Two angular contact bearings take all the thrust of a ball screw, 1,100 N either way and 2,000 N for an instant in an overrun. Something must hold their outer rings in the bearing block, and the same piece has to centre the motor housing.

Heights run outward along the screw's axis from the outer ring's end face. The rings are 35 mm across; press only outside 30 mm diameter. The block's face is at 2 mm, with four M4 threads on a 45 mm circle, at 45° to the vertical. An end plate with a 57 mm hole lies on it, up to 5 mm. The motor housing starts there and has a 56 mm bore. Inside, a 25 mm locknut turns from 11 mm outward, and a coupling 48 mm across begins at 21 mm. Plan for 200 a year.

Clamping and centring both depend on the same axis, so I turn spigot, collar and bore in one chucking, from C45, and black the piece against rust.

The spigot is 34.96 mm across and 2.8 mm long. The ring lies only 2 mm deep, so the collar stays 0.8 mm off the block and the screws pull on the bearing. Each bearing of a pair may be 0.25 mm narrow, and 2 × 0.25 = 0.5 mm would close a gap of 0.5 mm and leave the rings unclamped; 0.8 mm keeps 0.3 mm even then.

The collar is 55.96 mm across and 9 mm thick. It passes through the end plate and enters the housing's bore by almost 7 mm, enough to centre it. It ends at 11.8 mm, well short of the coupling.

The 30 mm bore keeps the pressure on the outer ring and leaves 2.5 mm around the locknut. Thrust outward loads each of the four M4 screws with at most 2,000 / 4 = 500 N. Their heads sink 4.5 mm, so nothing stands proud toward the coupling.

CAD program (OpenSCAD, mm):

```openscad
// Retainer. Its spigot presses the outer rings at z = 0; its flange centres the motor housing.

$fn = 96;

CLEARANCE = 4.5;
COUNTERBORE = 7.5;
LEAD_IN = 0.5;
THRUST_D = 35;
THRUST_SINK = 2;
SHOULDER_D = 30;
COLLAR_D = 56;
COLLAR_T = 9;
CLAMP_GAP = 0.8;  // the gap outlasts the two bearings' width tolerance, 2 x 0.25
SPIGOT_PLAY = 0.04;
RETAINER_PCD = 45;
RETAINER_SINK = 4.5;
RETAINER_SCREWS = [45, 135, 225, 315];
eps = 0.01;

spigot = THRUST_SINK + CLAMP_GAP;
top = spigot + COLLAR_T;

module body() {
    spigot_r = (THRUST_D - SPIGOT_PLAY) / 2;
    collar_r = (COLLAR_D - SPIGOT_PLAY) / 2;
    rotate_extrude()
        polygon([
            [0, 0],
            [spigot_r - LEAD_IN, 0],
            [spigot_r, LEAD_IN],
            [spigot_r, spigot],
            [collar_r, spigot],
            [collar_r, top - LEAD_IN],
            [collar_r - LEAD_IN, top],
            [0, top]
        ]);
}

// A counterbored screw hole, down from z = 0.
module sunk(sink, depth) {
    translate([0, 0, -depth - eps])
        cylinder(d = CLEARANCE, h = depth + 2 * eps);
    translate([0, 0, -sink])
        cylinder(d = COUNTERBORE, h = sink + eps);
}

difference() {
    body();
    translate([0, 0, -eps])
        cylinder(d = SHOULDER_D, h = top + 2 * eps);
    for (a = RETAINER_SCREWS)
        rotate([0, 0, a])
            translate([RETAINER_PCD / 2, 0, top])
                sunk(RETAINER_SINK, COLLAR_T);
}
```
